- Holds a shaft seal in front of a large bearing and keeps the bearing's outer ring in its seat.
- Datum: the bearing's face; distances run outward from it.
- Housing bore: 260 JS6, from 0 to 20 mm. A set screw from the housing locks the part.
- Bearing outer ring: 250 mm outside, about 233 mm inside at its face.
- Seal: 200 × 230 × 15 mm.
- Shaft: 200 mm, swings through 162° at up to 33 rpm.
- A flange on the shaft swings 28 mm from the datum.
- Grease inside, coolant and chips outside.
- 300 needed a year.

Seal seat and outside must be concentric, so this is a turned ring, with both diameters cut in one chucking. Tube in C45 saves boring out a solid disc.

The ring is 20 mm long and fills the housing bore, so its end bears on the bearing's outer ring. The outside is 260.09 mm, a light press fit; the set screw is there in case it creeps.

The seal sits in a 230 mm bore, 17 mm deep. With a 15 mm seal, 2 mm stays free next to the bearing. At the outer end a 3 mm lip stops the seal and shields it from chips. The lip's bore is 203 mm, which clears the shaft by 1.5 mm all round. The wall outside the seal is 15 mm thick, enough to keep the seat round when it is pressed in.

The model, in FreeCAD:

```python
"""Seal carrier. The brief's datum, the bearing's face, is at z = 174; outward is toward -z."""

import FreeCAD as App
import Part
from FreeCAD import Vector

JOURNAL_D = 200
SUPPORT_LEFT = 154
CARRIER_D = 260
CARRIER_END = 174

edge = 0.5
outside = (CARRIER_D + 0.09) / 2
bore = (JOURNAL_D + 3) / 2
seat = 230 / 2
shoulder = SUPPORT_LEFT + 3

# Half section, with a chamfer at each outer corner
points = [
    (bore + edge, SUPPORT_LEFT),
    (bore, SUPPORT_LEFT + edge),
    (bore, shoulder - edge),
    (bore + edge, shoulder),
    (seat, shoulder),
    (seat, CARRIER_END - edge),
    (seat + edge, CARRIER_END),
    (outside - edge, CARRIER_END),
    (outside, CARRIER_END - edge),
    (outside, SUPPORT_LEFT + edge),
    (outside - edge, SUPPORT_LEFT),
]
section = Part.Face(Part.makePolygon([Vector(r, 0, z) for r, z in points + points[:1]]))

result = section.revolve(Vector(0, 0, 0), Vector(0, 0, 1), 360)
Part.show(result)
```
